- This bracket hangs one end of a 1U fibre drawer unit on a 19-inch rack post.
- Datum, mm: x outward from the unit's side wall, y back from its front face, z from half height.
- Unit: M4 threads in the side wall at y 10 and 28, z ±9. The same four threads repeat 50 mm further back, for mounting the unit forward.
- Rack: M6 screws at x 17.55, z ±15.875; overall edge at x 26.3; height under 43.65, finish included.
- The rack opening leaves 10 mm beside the unit, screw heads included. In the rear position a cover screw limits the bracket to 45 mm behind its own front face.
- Load: 12.6 N·m tipping forward, when someone leans on the middle of the open drawer, more if they lean at this end; and half of 4.5 kg.
- It must be bonded to the unit's earth. 8,000 a year, half for each end.

The tipping moment pulls on rack screws 31.75 mm apart, so each sees 12,600 / 31.75 = 397 N and tries to bend the flange. I use 2 mm S420MC, bent once into an angle. At 12.6 N·m the stress is an estimated 175 MPa. A hand at this end puts up to twice that moment on the one bracket, so about 2 x 175 = 350 MPa. Plain DC01, with a yield near 200, would bend for good; S420MC yields at 420 MPa or more, a margin of 420 / 350 = 1.2 on this estimate. It can be bent to an inside radius of half its thickness, 1 mm, and the bend here has 1.5. It is hot-rolled, so I order it pickled, free of scale under the coating, and the die must allow for more spring-back than with DC01. The bracket still needs a load test, with the hand at one end too.

The leg is 35 mm long and takes all four M4 screws. With washers and heads it fills 5.7 of the 10 mm beside the unit. Its holes start 7.75 mm from the heel, clear of the bend. The rack slots, 10 x 6.6, let the screws find the post's threads.

Everything is symmetric about half height, so the piece turned over serves the other end, and one progressive die makes all 8,000. It is powder coated; serrated washers under the M4 heads cut through to make the earth path.

The part in CadQuery (millimetres):

```python
"""Ear. Origin: the heel, at half height. Turned over, it serves the other side."""

import cadquery as cq

WIDTH = 430
HEIGHT = 43.5
SIDE_X = WIDTH / 2
RACK_W, RACK_PITCH, RACK_SLOT = 482.6, (465.1, 31.75), (10, 6.6)
EAR_T, EAR_R, EAR_LEG, EAR_CORNER = 2, 1.5, 35, 2  # S420MC: DC01 would bend under a hand at one end
EAR_W = RACK_W / 2 - SIDE_X
EAR_SCREW_Y, EAR_SCREW_DZ, EAR_HOLE = (10, 28), 9, 4.5
SIDES = (-1, 1)
EAR_HOLES = [(y, s * EAR_SCREW_DZ) for y in EAR_SCREW_Y for s in SIDES]

ear = (
    cq.Workplane("XY")
    .workplane(offset=-HEIGHT / 2)
    .polyline([
        (0, EAR_LEG), (0, 0), (EAR_W, 0),
        (EAR_W, EAR_T), (EAR_T, EAR_T), (EAR_T, EAR_LEG),
    ])
    .close()
    .extrude(HEIGHT)
)
ear = ear.edges(cq.selectors.NearestToPointSelector((0, 0, 0))).fillet(EAR_R + EAR_T)
ear = ear.edges(cq.selectors.NearestToPointSelector((EAR_T, EAR_T, 0))).fillet(EAR_R)
ear = ear.edges("(|Y and >X) or (|X and >Y)").fillet(EAR_CORNER)

slots = (
    cq.Workplane("XZ")
    .pushPoints([(RACK_PITCH[0] / 2 - SIDE_X, s * RACK_PITCH[1] / 2) for s in SIDES])
    .slot2D(*RACK_SLOT)
    .extrude(-EAR_T)
)
holes = cq.Workplane("YZ").pushPoints(EAR_HOLES).circle(EAR_HOLE / 2).extrude(EAR_T)

result = ear.cut(slots).cut(holes)
```
